A swinging prop holds open the track frame of a stair-climbing hand truck. Its two side plates are 25.4 mm wide with inner faces 287 mm apart, and they need two equal cross members, 21 and 100 mm below the upper pivot, to keep them parallel when an uneven step puts the whole thrust of about 800 N on one side. The prop lives outdoors, should add little to a truck that one person lifts, and takes 3,000 of these members a year.

A round tube resists twist between the plates better than a flat bar of the same weight, and it needs only a square saw cut at each end. I use 6063-T6 tube, 15.9 mm across with a 1.6 mm wall, cut to 287 mm and welded to both plates.

Each rung weighs 56 g; solid bar would weigh 153 g. The diameter leaves 4.8 mm of plate on either side for the weld, within the plates' 25.4 mm.

The welds close both ends. Air trapped inside would expand and blow through the last of the weld, and later through the coating as it is baked. A 4 mm hole is therefore drilled through one wall at mid-length before welding. It faces mostly down while the tracks are shut, so that water drains out. Bending is lowest in the middle when the plates rack, so the hole costs the rung little strength.

CAD program (FreeCAD, mm):

```python
"""Prop rung, drawn along z about its mid-length; -y points down the side plates, away from the upper pivot.
The welds close both ends; a hole in the underside (-y) vents it"""

import FreeCAD as App
import Part
from FreeCAD import Vector

TUBE_D = 15.875
TUBE_WALL = 1.6
VENT = 4
PROP_X = 143.5

d = TUBE_D
wall = TUBE_WALL
length = 2 * PROP_X

base = Vector(0, 0, -length / 2)
tube = Part.makeCylinder(d / 2, length, base).cut(Part.makeCylinder(d / 2 - wall, length, base))
vent = Part.makeCylinder(VENT / 2, TUBE_D, Vector(0, 0, 0), Vector(0, -1, 0))

result = tube.cut(vent)
Part.show(result)
```
